- Carries one finger of a gripper and slides 13 mm along X.
- Datum: x = 0 at the gripping face, y = 0 on the gripper's middle plane, z = 0 on the guide rollers' line.
- Fixed raceways face it at y = 2 and y = 10. Crossed 2 mm rollers run between with 0.5 mm gaps; cages slide in from the inner (-X) end.
- Finger, 15.5 x 20 mm, on z = 12.5: M3 at (9.5, ±6), 2 mm dowels at (4, ±6).
- Rack, x = -25.5 to 14.5, under z = -3.2: M2 at x = -19 and 8, y = 6.2; dowels at x = -12 and 1, y = 6.6.
- An end plate at each end of that length: M2 at y = 6, z = 1.8.
- Clear the head's top at z = 6.5, the centre rail's at z = 4, and the other jaw's slide, y = -9.5 to -2.5, up to z = 5.5.
- Load: 100 N along X or Y at z = 25; rack force at z = -5.2.
- 3,000 a year.

The slide is only 7 mm wide between its gaps, too narrow for separate raceway strips. So the jaw itself is 100Cr6: milled soft, induction-hardened along two 90 degree vees, ground and blackened.

The slide is 40 mm long, as the rack is, and 8.7 mm high. The load tips it with 100 × 30.2 = 3,020 N mm. Against a full section of 7 × 8.7² / 6 = 88 mm³ that is 34 MPa, about 45 at the M2 holes, so length matters more than strength.

A neck 9 mm wide rises from the slide to a block 15.5 x 20.5 x 5.5 mm. The block's underside at z = 7 clears the head by 0.5 mm and the other slide by 1.5. The neck starts at y = 0.5, on this jaw's own side, so the other slide can pass under the block.

The vees flare over the last millimetre at the inner end, where the cages enter. Slits at their roots let the grinding wheel run out.

CAD program (build123d, mm):

```python
"""Jaw."""

import math
from build123d import *

PITCH = {1.6: 0.35, 2: 0.4, 3: 0.5, 4: 0.7}
DRILL_POINT, REAM_STOCK, REAM_RUN, LEAD_IN = 140, 0.2, 0.6, 0.3
DOWEL_D = 2
DOWEL_L = 6
DOWEL_IN = DOWEL_L / 2
ROLLER_D = 2
ROLLER_GAP = 0.5
VEE = ROLLER_D / math.sqrt(2) - ROLLER_GAP / 2
VEE_SLIT, VEE_RELIEF = 0.5, 0.15  # run-out for the grinding wheel
VEE_LEAD = 1  # length of the lead-in at the jaw's leading end
JAW_W, JAW_D, JAW_T, JAW_TOP, JAW_EDGE = 15.5, 20.5, 5.5, 12.5, 0.3
LANE_Y, SLIDE_W, SLIDE_TOP, NECK_Y = 6, 7, 5.5, 0.5
SLIDE_L, SLIDE_UNDER = 40, 3.2
PLATE_T = 1
PLATE_SCREWS = 7
PLATE_DEEP, FINGER_DEEP = 2.6, 6.6
SLIDE_X = JAW_W - PLATE_T - SLIDE_L / 2
FINGER_SCREW_X = 9.5
FINGER_PIN_X = 4
FINGER_HOLES = 12
RACK_T = 4
RACK_SCREW_Y = 6.2
RACK_SCREWS = 27
RACK_DEEP = 2.8
RACK_PIN_Y = 6.6
RACK_PINS = 13
RACK_PIN_IN = 1.5
PLATE_ZS = [-SLIDE_UNDER - RACK_T / 2, -SLIDE_UNDER - RACK_T / 2 + PLATE_SCREWS]
ON_BASE = (Align.CENTER, Align.CENTER, Align.MIN)
UNDER_TOP = (Align.CENTER, Align.CENTER, Align.MAX)


def pair(pitch):
    """Two places, a pitch apart about the middle."""
    return [-pitch / 2, pitch / 2]


def facing(normal, points):
    """Places for holes in a face that looks along the normal."""
    return Locations(*[Plane(origin=point, z_dir=normal) for point in points])


def turned(profile):
    """A solid of revolution about Z from (radius, z) corners."""
    return Solid.revolve(Face(Wire.make_polygon([(r, 0, z) for r, z in profile])), 360, Axis.Z)


def stepped_hole(steps, point=False, mouth=0):
    """Cuts a hole of (diameter, depth) steps at each current place, with a drill's point and a chamfered mouth."""
    first = steps[0][0] / 2
    profile, top = [(0, 0), (first + mouth, 0)], mouth
    for d, depth in steps:
        profile += [(d / 2, -top)] * bool(top) + [(d / 2, -depth)]
        top = depth
    tip = steps[-1][0] / 2 / math.tan(math.radians(DRILL_POINT / 2)) if point else 0
    add(turned([*profile, (0, -top - tip)]), mode=Mode.SUBTRACT)


def drilled_for(size, deep):
    """How deep the core hole goes under a thread."""
    return round(deep + 1.6 * PITCH[size], 1)


def blind_thread(size, deep):
    stepped_hole([(size, deep), (size - PITCH[size], drilled_for(size, deep))], point=True)


def blind_dowel_hole(d, deep):
    stepped_hole([(d, deep), (round(d - REAM_STOCK, 1), deep + REAM_RUN)], point=True, mouth=LEAD_IN)


def vee_groove(face_y, inward, z, length, x=0):
    """Cuts a 90 degree raceway along X into the face at face_y, with a slit at its root."""
    with BuildSketch(Plane.YZ.offset(x), mode=Mode.PRIVATE) as section:
        half = [(0, VEE), (VEE - VEE_SLIT / 2, VEE_SLIT / 2), (VEE + VEE_RELIEF, VEE_SLIT / 2)]
        corners = half + [(deep, -high) for deep, high in reversed(half)]
        Polygon(*[(face_y + inward * deep, z + high) for deep, high in corners], align=None)
    extrude(section.sketch, amount=length / 2, both=True, mode=Mode.SUBTRACT)


def vee_lead_in(face_y, inward, x):
    """Flares the end of a raceway that runs from x toward +X."""
    sections = [Face(Wire.make_polygon([(at, face_y, deep), (at, face_y + inward * deep, 0), (at, face_y, -deep)]))
                for at, deep in ((x, VEE + LEAD_IN), (x + 2 * VEE_LEAD, VEE - LEAD_IN))]
    loft(sections, ruled=True, mode=Mode.SUBTRACT)


def jaw_block_outline():
    with BuildSketch(mode=Mode.PRIVATE) as outline:
        Rectangle(JAW_W, JAW_D, align=(Align.MIN, Align.CENTER))
        chamfer(outline.vertices(), JAW_EDGE)
    return outline.sketch


outer = LANE_Y + SLIDE_W / 2
with BuildPart() as jaw:
    extrude(Pos(0, 0, JAW_TOP) * jaw_block_outline(), amount=JAW_T, dir=(0, 0, -1))
    with Locations((JAW_W / 2, (NECK_Y + outer) / 2, SLIDE_TOP)):
        Box(JAW_W, outer - NECK_Y, JAW_TOP - JAW_T - SLIDE_TOP, align=ON_BASE)
    with Locations((SLIDE_X, LANE_Y, SLIDE_TOP)):
        Box(SLIDE_L, SLIDE_W, SLIDE_TOP + SLIDE_UNDER, align=UNDER_TOP)
    for side in (1, -1):
        vee_groove(LANE_Y + side * SLIDE_W / 2, -side, 0, SLIDE_L, SLIDE_X)
        vee_lead_in(LANE_Y + side * SLIDE_W / 2, -side, SLIDE_X - SLIDE_L / 2)
        with facing((side, 0, 0), [(SLIDE_X + side * SLIDE_L / 2, LANE_Y, PLATE_ZS[1])]):
            blind_thread(2, PLATE_DEEP)
    with facing((0, 0, 1), [(FINGER_SCREW_X, y, JAW_TOP) for y in pair(FINGER_HOLES)]):
        blind_thread(3, FINGER_DEEP)
    with facing((0, 0, 1), [(FINGER_PIN_X, y, JAW_TOP) for y in pair(FINGER_HOLES)]):
        blind_dowel_hole(DOWEL_D, DOWEL_IN)
    with facing((0, 0, -1), [(SLIDE_X + x, RACK_SCREW_Y, -SLIDE_UNDER) for x in pair(RACK_SCREWS)]):
        blind_thread(2, RACK_DEEP)
    with facing((0, 0, -1), [(SLIDE_X + x, RACK_PIN_Y, -SLIDE_UNDER) for x in pair(RACK_PINS)]):
        blind_dowel_hole(DOWEL_D, RACK_PIN_IN)

result = jaw.part
```
